- What it does: steadies the free end of a thin gear pin where it enters a moulded servo cover.
- The pin is a hardened 1.5 mm dowel with m6 tolerance. It doesn't turn, and it enters 1.5 mm past the face of the cover's boss (datum).
- The pin must enter blind while the cover is lowered over several gears.
- The boss is glass-filled nylon, 5.2 mm in outside diameter, with at most 2 mm of depth for a hole.
- A gear on the pin ends 0.15 mm short of the boss face; nothing may stand out of that face.
- Peak side force at this end: about 155 N.
- Quantity: 10,000 a year.

The pin's 1.5 mm of engagement would load bare nylon with 155/(1.5 × 1.5) = 69 MPa. A sleeve 3.2 mm across and 1.9 mm long lowers that to 155/(3.2 × 1.9) = 25 MPa, and the boss keeps a 1 mm wall.

It is turned from C360 brass, which cuts cleanly at this size. The outside is knurled to 3.22 mm for a press into a 3.2 mm hole, with a chamfer on the end that enters first.

The bore is reamed to 1.52 mm, so the m6 pin slides in but has little room to tilt. A 0.2 mm chamfer at the mouth guides the pin, since nobody can see it during closing. The sleeve has no flange and must sit flush, because the gear stops only 0.15 mm away. So it is 0.1 mm shorter than its 2 mm hole: if it were as long as the hole is deep, an error of 0.05 mm on each could leave it standing out by 0.1 mm. A flat punch presses it in level with the face, and the pin's 1.5 mm lies wholly inside it.

The model, in CadQuery:

```python
"""Pin sleeve. Its mouth on z = 0."""

import cadquery as cq

PRESS = 0.02
LIGHT_PRESS = 0.01
SECOND_PIN = (1.5, 12)
SLEEVE_D, SLEEVE_L = 3.2, 1.9  # the second pin's seat in the top cover, whose hole is 2 deep


def section(*points):
    """Half a section of a round piece, from (diameter, height) points."""
    return cq.Workplane("XZ").polyline([(d / 2, z) for d, z in points]).close()


# The outside is knurled, and drawn smooth
d, bore = SLEEVE_D + 2 * LIGHT_PRESS, SECOND_PIN[0] + PRESS
sleeve = section(
    (bore, -SLEEVE_L), (d - 0.3, -SLEEVE_L), (d, 0.3 - SLEEVE_L), (d, 0), (bore + 0.4, 0), (bore, -0.2)
).revolve(360, (0, 0, 0), (0, 1, 0))

result = sleeve
```
